A servo motor's stator is a pile of 206 thin steel sheets, and the pile's height and squareness vary. One of these pieces ends it at each side, so that the bearing brackets sit true to the stator's bore. z is zero at the last sheet.
- Sheets: octagon, 126 across flats, corners rounded to 2.
- Bracket: its face meets this piece at z 3, with a recess of 119 H7, 3 deep.
- Four M5 bolts on a 128 circle, the first 22.5° from the middle of a flat.
- The live winding passes through, out to radius 54.4; keep 3 mm of air.
- The bolts press it with 12 kN in all.
- The same piece must serve both ends; 40,000 a year.

The sheets cannot give an exact length: an error of 0.01 mm in each would add up to 2 mm. A solid end can be machined, so this is a ring of S235, which welds readily to the sheets. It is blanked from plate and drilled, then welded on. Only after that are the face and the spigot cut, with the stator's bore as reference.

The octagon is 3 mm thick and matches the sheets. On it stands a spigot of 118.98 mm, which leaves 0.02 in the bracket's recess. It is 2.5 high, so it never touches the recess's floor and the flat faces carry the bolts' pull. A 0.5 mm chamfer leads it in.

The bore is 115 mm. That keeps 3.1 mm from the winding and leaves the spigot a wall of 2 mm. The 5.5 mm bolt holes lie outside the spigot, and they line up again when the ring is turned over and set round by an eighth of a turn.

CAD program (build123d, mm):

```python
"""Register ring. A solid end ring of the stack. After welding, its spigot is cut true to the stator's bore and its face to the stack's length."""

from build123d import *

BODY_AF = 126
SHEET_CORNER = 2
STACK_L = 109
TIE_PCD = 128
TIE_ANGLE = 22.5
LEAD_IN = 0.5
CLEAR = {3: 3.4, 4: 4.5, 5: 5.5}
ACTIVE_L = 103
REGISTER_L = (STACK_L - ACTIVE_L) / 2
REGISTER_D = 119
SPIGOT_D, SPIGOT_H, SPIGOT_BORE = REGISTER_D - 0.02, 2.5, 115  # on the stack's end rings


def polar(radius, angle, z=0, aside=0):
    return Vector(radius, aside, z).rotate(Axis.Z, angle)


def circle_of(pcd, count, start=0):
    return [tuple(polar(pcd / 2, start + 360 * k / count))[:2] for k in range(count)]


TIE_HOLES = circle_of(TIE_PCD, 4, TIE_ANGLE)


def octagon(across, z=0, corner=0):
    with BuildSketch(Plane.XY.offset(z), mode=Mode.PRIVATE) as sketch:
        RegularPolygon(across / 2, 8, major_radius=False, rotation=22.5)
        if corner:
            fillet(sketch.vertices(), corner)
    return sketch.sketch


def discs(places, diameter, z=0, plane=Plane.XY):
    with BuildSketch(plane.offset(z), mode=Mode.PRIVATE) as sketch:
        with Locations(*places):
            Circle(diameter / 2)
    return sketch.sketch


with BuildPart() as ring:
    extrude(octagon(BODY_AF, corner=SHEET_CORNER), REGISTER_L)
    extrude(discs([(0, 0)], SPIGOT_D, REGISTER_L), SPIGOT_H)
    chamfer(ring.edges().group_by(Axis.Z)[-1], LEAD_IN)
    extrude(discs([(0, 0)], SPIGOT_BORE), REGISTER_L + SPIGOT_H, mode=Mode.SUBTRACT)
    extrude(discs(TIE_HOLES, CLEAR[5]), REGISTER_L, mode=Mode.SUBTRACT)

result = ring.part
```
